When this quadcopter lands nose-down, something soft under the camera should touch first and take up to 100 N on grass or gravel. Datum: x from the centreline, y forward, z up from the ground.
- A 4.6 mm cross post runs from x −11 to 11 at y 155, z 14.5 and can carry the part.
- The floor plate lies at z 10.9 to 13.9 and ends at y 151.5 from x 9.5 to 14 on both sides. Between these ends a notch, 19 mm wide at its mouth and 11 mm at its floor, runs back to y 146.5.
- Metal side walls, x 11 to 16 on both sides, have their lower edge at z 10.9 as far as y 158, then rise forward.
- Between them the camera tilts. Its heel, 11 mm wide at the edge with 45° chamfers, sweeps down to z 17 around y 152 to 154.

The aircraft's feet reach z 0, so stay well above that. We build 1,500 a year.

The part has to give, wrap round metal edges and stay put, so I mould it in TPU, with 1° of draft outward from the middle.

It hangs on the cross post in a 4.35 mm bore, 0.25 mm tight. A post alone would let it turn. A tongue 2.7 mm thick therefore lies on the floor plate on both sides of the notch, and keeps the chin from turning up. The other way, the floors of the side walls' pockets come up against the walls' lower edges behind the post after 2 to 3°. The step behind the chin faces the plate's front end over barely 1 mm a side, so it is only a second stop.

The side walls stand in pockets. Below their edges lie 2.0 to 2.1 mm of TPU, down to about z 8.7 after the draft, and a lip rises in front of their toes to z 12.9. So the soft part meets the ground before the metal does.

The middle is cut away from y 151 forward, 14.6 mm wide and wider toward the front, which lets the camera's heel swing through. The two halves stay joined by the tongue. The mould opens sideways, so a slide drawn forward has to form this gap.

The model, in build123d:

```python
"""Chin bumper."""

import math
from build123d import *

FOOT_H = 14
BOTTOM_T = 3
STANDOFF_L = 22
SHIM_T = 0.1
Z_ARM = FOOT_H
Z_FLOOR = Z_ARM - SHIM_T
Z_BOTTOM = Z_FLOOR - BOTTOM_T
GRIP = 0.25
DRAFT = 1
THIN_POST_D = 4.6
CHEEK_IN = STANDOFF_L / 2
CHEEK_T = 5
CROSS_POSTS = {"rear": (114, 41.5), "front": (141, 44.5), "chin": (155, 14.5)}
TOE_Y = 151.7
BUMPER_EDGE = [(147, Z_FLOOR, 0), (TOE_Y, Z_FLOOR, 0), (TOE_Y, 8.5, 1), (160, 8.5, 2), (162, 13, 1.5), (158, 18.8, 3), (153, 18.8, 2), (151, 16.6, 0), (147, 16.6, 0.5)]
BUMPER_GAP = [(7.3, 151, 0.5), (7.4, 158, 3), (11.5, 163, 0)]  # the camera's heel swings through it


def sin(degrees):
    return math.sin(math.radians(degrees))


def cos(degrees):
    return math.cos(math.radians(degrees))


def outline(corners, plane=Plane.XY):
    """A sketch through corners (x, y, radius)."""
    points, bends = [Vector(*c[:2]) for c in corners], []
    for k, (here, corner) in enumerate(zip(points, corners)):
        back, on = (points[k - 1] - here).normalized(), (points[(k + 1) % len(points)] - here).normalized()
        radius, half = sum(corner[2:]), back.get_angle(on) / 2
        tangent, bulge = radius * cos(half) / sin(half), radius / sin(half) - radius
        bends.append([here + back * tangent, here + (back + on).normalized() * bulge, here + on * tangent] if radius else [here])
    edges = []
    for before, bend in zip(bends[-1:] + bends, bends):
        edges.append(Edge.make_line(before[-1], bend[0]))
        if len(bend) > 1:
            edges.append(Edge.make_three_point_arc(*bend))
    with BuildSketch(plane) as sketch:
        add(Face(Wire(edges)))
    return sketch.sketch


def mirrored(half):
    """The corners of a right half, and those of its left half."""
    return [*half, *[(-c[0], *c[1:]) for c in reversed(half) if c[0]]]


def drilled(points, d):
    with BuildSketch() as holes:
        with Locations(*points):
            Circle(d / 2)
    return holes.sketch


def across(corners, x0, x1):
    """An outline in y, z, drawn out from x0 to x1."""
    with BuildPart() as prism:
        extrude(outline(corners, Plane.YZ.offset(x0)), x1 - x0, dir=(1, 0, 0))
    return prism.part


def drafted(sketch, up, down):
    """Drawn out both ways from a mould's parting, where the sketch lies."""
    with BuildPart() as prism:
        for amount in (up, -down):
            extrude(sketch, amount, taper=DRAFT)
    return prism.part


def pin(at, d, x0, x1):
    """A round bar along x through (y, z)."""
    with BuildPart() as bar:
        with BuildSketch(Plane.YZ.offset(x0)):
            add(drilled([at], d))
        extrude(amount=x1 - x0)
    return bar.part


CHEEK_OUT = CHEEK_IN + CHEEK_T

half, toe = CHEEK_OUT + 0.5, [(140, 30), (140, Z_BOTTOM - 0.1), (157.3, Z_BOTTOM - 0.1), (159.3, Z_FLOOR - 1), (170, Z_FLOOR - 1), (170, 30)]
with BuildPart() as bumper:
    add(drafted(outline(BUMPER_EDGE, Plane.YZ), half, half))
    extrude(outline(mirrored([(half, 140), (half, 162, 2.5)])), 30, mode=Mode.INTERSECT)
    for x0, x1 in ((CHEEK_IN - 0.1, half), (-half, 0.1 - CHEEK_IN)):  # the cheeks' toes stand in it
        add(across(toe, x0, x1), mode=Mode.SUBTRACT)
    extrude(outline(mirrored(BUMPER_GAP)), 30, mode=Mode.SUBTRACT)
    add(pin(CROSS_POSTS["chin"], THIN_POST_D - GRIP, -half, half), mode=Mode.SUBTRACT)

result = bumper.part
```
